The cart's front axle rocks, and a gas spring pushes down on its left end to keep the body upright. Design the piece that holds this spring on the chassis post.

- Post: upright 30 x 30 x 2 steel tube. Its outer face is the datum.
- Spring: vertical, body threaded M24 x 1.5 over 80 mm. Its axis is 25 mm out from the post's face and 5 mm behind the post's centreline. It is set by turning, then locked from above by a nut 32 mm across flats.
- Force: 1,200 N at rest, 1,600 N run in, upward on your piece.
- Room: when the axle rocks, the end of a kingpin rises beside it, so stay within 50 mm of the post. You have 60 mm of height.

Soil and damp get at it. We need 10 a year.

The spring pushes up with 1,600 N at 25 mm from the post, so the joint to the post sees 40 N m. A solid block of mild steel takes that easily: at the post's face its 40 x 40 mm section is stressed to about 4 MPa. It is sawn from 40 mm square bar, 45 mm long, and welded on.

The M24 x 1.5 thread runs right through, 25 mm from the welded face. That leaves 8 mm of steel at both sides and at the outer end. The top also gives the lock nut a full seat: its corners measure 37 mm, and the block is 40 wide and reaches 20 mm beyond the axis. The thread is cut after welding, so that heat can't pull it out of line.

At 45 mm the block stays 5 mm inside the limit set by the kingpin.

CAD program (FreeCAD, mm):

```python
"""Spring block. z = 0 is welded to the post's outer face; z points out from it, and y up. x = 0 is the spring's axis, 5 mm behind the post's centreline."""

import FreeCAD as App
import Part
from FreeCAD import Vector

TUBE = 30
BEAM = 40
FRAME_X = 125
SPRING_X = -165
SPRING_THREAD = (24, 1.5)
SPRING_BLOCK_L = 45

MINUS_Y = Vector(0, -1, 0)

block = Part.makeBox(BEAM, BEAM, SPRING_BLOCK_L, Vector(-BEAM / 2, -BEAM / 2, 0))
hole = Part.makeCylinder(SPRING_THREAD[0] / 2, BEAM, Vector(0, BEAM / 2, -SPRING_X - FRAME_X - TUBE / 2), MINUS_Y)

result = block.cut(hole)
Part.show(result)
```
